Spray and garnet bounce off the sheet onto a high-pressure elbow and tube bend under the arm of a waterjet head, and this guard has to take the wear for them. Take the arm's swing axis and its flat underside as datum: the elbow reaches 21.5 mm down, 10 mm either way in x and from y −21 to 24; a 6.35 mm tube leaves it toward −y, turns at y −42, 12 mm below the underside, and runs off toward −x. Two M8 threads, 13 mm deep, are at x −30, y ±14. So that the arm can swing low over the work, stay within 30 mm of the underside and 55 mm of the axis. Yearly need: 150.

Nothing here carries load, but it stands in wet garnet, so I use 1.5 mm stainless 304, laser cut and bent three times.

A flat tab lies on the arm under the two screws, with 9 mm holes. From there a wall drops beside the elbow to a floor 25 mm below the arm, which leaves 2 mm under the elbow. Tab, wall and floor are 52 mm wide, and the floor has a rounded end. The elbow reaches y 24, so a floor 44 mm wide would stop at y 22 and leave 2 mm of the elbow's end bare to the spray. At 52 mm it covers that end with 2 mm to spare, or 1.3 mm at the corner beside the rounding, and leaves 12.8 mm between wall and tube.

The tube's bend lies outside that width. A wing 31 mm wide therefore runs out to y −48.5 and turns up in a flap 23 mm high, 1.8 mm outside the tube. The wall is no wider than the floor, so the tube passes beside it toward −x.

The farthest corner is 51 mm from the axis. All bends have a 1.5 mm inside radius, equal to the sheet's thickness.

The part in build123d (millimetres):

```python
"""Splash guard. z = 0 is the face that lies on the arm."""

from build123d import *

CLEAR = {3: 3.4, 4: 4.5, 5: 5.5, 6: 6.6, 8: 9}
DOWN = (0, 0, -1)


def pairs(xs, y):
    return [(x, side * y) for x in xs for side in (-1, 1)]


GUARD_T, GUARD_BEND, GUARD_DROP, GUARD_HALF = 1.5, 1.5, 25, 26
GUARD_TAB_X, GUARD_WALL_X, GUARD_NOSE_X, GUARD_SCREWS = -42, -20, 4, pairs((-30,), 14)
GUARD_WING_X, GUARD_FLAP_Y, GUARD_FLAP_H, GUARD_CORNER = (-15, 16), -48.5, 23, 4


def at(points, z):
    return [(x, y, z) for x, y in points]


def slab(xs, half, radius=0):
    """A rectangle about the x axis; radius is one number, or one for each end."""
    with BuildSketch() as plan:
        with Locations((sum(xs) / 2, 0)):
            Rectangle(xs[1] - xs[0], 2 * half)
        for x, r in zip(xs, radius if isinstance(radius, tuple) else (radius, radius)):
            if r:
                fillet([v for v in plan.vertices() if abs(v.X - x) < 1e-6], r)
    return plan.sketch


def holes(points, way, d, depth):
    with Locations(*[Plane(origin=p, z_dir=way) for p in points]):
        Cylinder(d / 2, depth, align=(Align.CENTER, Align.CENTER, Align.MIN), mode=Mode.SUBTRACT)


t, r, floor = GUARD_T, GUARD_BEND, -GUARD_DROP
with BuildPart() as guard:
    with BuildSketch(Plane.XZ) as side:
        Polygon((GUARD_TAB_X, 0), (GUARD_TAB_X, -t), (GUARD_WALL_X, -t), (GUARD_WALL_X, floor), (GUARD_NOSE_X + GUARD_HALF + 1, floor),
                (GUARD_NOSE_X + GUARD_HALF + 1, floor + t), (GUARD_WALL_X + t, floor + t), (GUARD_WALL_X + t, 0), align=None)
        for x, z, radius in ((GUARD_WALL_X, -t, r), (GUARD_WALL_X + t, 0, r + t), (GUARD_WALL_X + t, floor + t, r), (GUARD_WALL_X, floor, r + t)):
            fillet(side.vertices().sort_by_distance((x, z, 0))[0], radius)
    extrude(amount=GUARD_HALF + 1, both=True)
    with BuildSketch():
        add(slab((GUARD_TAB_X, GUARD_NOSE_X), GUARD_HALF, (GUARD_CORNER, 0)))
        with Locations((GUARD_NOSE_X, 0)):
            Circle(GUARD_HALF)
    extrude(amount=floor, mode=Mode.INTERSECT)
    with BuildSketch(Plane.YZ.offset(GUARD_WING_X[0])) as wing:
        Polygon((GUARD_FLAP_Y, floor), (0, floor), (0, floor + t), (GUARD_FLAP_Y + t, floor + t), (GUARD_FLAP_Y + t, floor + GUARD_FLAP_H),
                (GUARD_FLAP_Y, floor + GUARD_FLAP_H), align=None)
        for y, z, radius in ((GUARD_FLAP_Y + t, floor + t, r), (GUARD_FLAP_Y, floor, r + t)):
            fillet(wing.vertices().sort_by_distance((y, z, 0))[0], radius)
    extrude(amount=GUARD_WING_X[1] - GUARD_WING_X[0])
    fillet([e for e in guard.edges().filter_by(Axis.Y) if e.center().Y < -GUARD_HALF and abs(e.center().Z - floor - GUARD_FLAP_H) < 1e-6], GUARD_CORNER)
    holes(at(GUARD_SCREWS, 0), DOWN, CLEAR[8], t)

result = guard.part
```
